Behind the clear dome of an underwater vehicle a small camera has to tilt 25° up and down, and this part carries it; 300 a year, in dry air. Take the tilt axis as datum, with x aft and y along the axis.

The camera is a 38 mm square board of 22 g whose front face lies at x = 3, held by four 2.2 × 6.5 mm screws from behind on a 34 mm square. Its lens, 17 mm across at the widest, points forward through the part. A fork holds the part between faces at y = ±24.3 on two shoulder screws with M2 threads 3.8 mm long. A 17-tooth pinion of module 1 turns on a parallel axis at x = 26.5, spans y = 19 to 24, and drives with up to 24 N at its teeth. Backlash should be about 0.2 mm.

Frame, pivots and gear can be one piece if it is printed, and at 300 a year nylon powder printing suits that better than a mould. PA12 also runs well as a gear without grease.

The middle is an open frame, 2.5 mm thick, with a window of 29 × 27 mm for the lens. Four 5 mm pillars hold the board 1 mm off it, and the screws bite 4.9 mm into them.

Two cheeks, 4 mm thick, end at y = ±24 and leave 0.3 mm to the fork on each side. Their 1.7 mm holes take the pivot screws' M2 threads.

One cheek grows into the gear. With the pinion at 26.5 mm, it is a sector of a 36-tooth wheel, 18 mm in pitch radius. The tilt uses five teeth; nine keep the mesh full at both ends. At 24 N, a tooth 4 mm wide sees about 16 MPa, a third of what PA12 bears.

The part in CadQuery (millimetres):

```python
"""Cradle."""

import math
import cadquery as cq

CAMERA_HOLES = 34
CAMERA_X = 3
MODULE = 1
SECTOR_TEETH = 36
BACKLASH = 0.2
SECTOR_SPAN = 9
CHEEK_Y = 20
CHEEK_T = 4


def polar(radius, angle):
    return radius * math.cos(math.radians(angle)), radius * math.sin(math.radians(angle))


def gear_outline(sketch, teeth, first, last):
    """Involute teeth number first to last; tooth 0 lies on +x."""
    pitch_r = MODULE * teeth / 2
    base_r, tip_r, root_r = pitch_r * math.cos(math.radians(20)), pitch_r + MODULE, pitch_r - 1.25 * MODULE
    involute = lambda r: math.degrees(math.sqrt(max(r / base_r, 1) ** 2 - 1) - math.acos(min(base_r / r, 1)))
    half = lambda r: math.degrees((math.pi * MODULE - BACKLASH) / 4 / pitch_r) + involute(pitch_r) - involute(r)
    flank = [root_r + (tip_r - root_r) * k / 4 for k in range(5)]
    sketch = sketch.moveTo(0, 0).lineTo(*polar(root_r, 360 * first / teeth - half(root_r)))
    for k in range(first, last + 1):
        middle = 360 * k / teeth
        sketch = (
            sketch.spline([polar(r, middle - half(r)) for r in flank[1:]], includeCurrent=True)
            .threePointArc(polar(tip_r, middle), polar(tip_r, middle + half(tip_r)))
            .spline([polar(r, middle + half(r)) for r in flank[-2::-1]], includeCurrent=True)
        )
        if k < last:
            sketch = sketch.threePointArc(
                polar(root_r, middle + 180 / teeth), polar(root_r, middle + 360 / teeth - half(root_r))
            )
    return sketch.close()


def across(y):
    """The plane at y with x and z as its axes; it extrudes toward -y."""
    return cq.Workplane("XZ", origin=(0, y, 0))


# Holds the camera board; one cheek is the toothed sector
frame = cq.Workplane("YZ", origin=(CAMERA_X - 1, 0, 0))
window = frame.rect(29, 27).extrude(-2.5).edges("|X").fillet(3)
cradle = frame.rect(2 * CHEEK_Y + 0.4, CAMERA_HOLES + 3).extrude(-2.5).edges("|X").fillet(2).cut(window)

screws = cq.Workplane("YZ", origin=(CAMERA_X, 0, 0)).rarray(CAMERA_HOLES, CAMERA_HOLES, 2, 2)
cradle = cradle.union(screws.circle(5 / 2).extrude(-5.5))
cradle = cradle.cut(screws.circle(1.8 / 2).extrude(-5.5))

for y in (-CHEEK_Y, CHEEK_Y + CHEEK_T):
    bar = across(y).center(0.75, 0).rect(4, 24).extrude(CHEEK_T).edges("|Y").fillet(1.5)
    cradle = cradle.union(across(y).circle(4.5).extrude(CHEEK_T).union(bar))

sector = gear_outline(across(CHEEK_Y + CHEEK_T), SECTOR_TEETH, -(SECTOR_SPAN // 2), SECTOR_SPAN // 2).extrude(CHEEK_T)
cradle = cradle.union(sector)
cradle = cradle.cut(across(0).circle(1.7 / 2).extrude(CHEEK_Y + 2 * CHEEK_T, both=True))

result = cradle
```
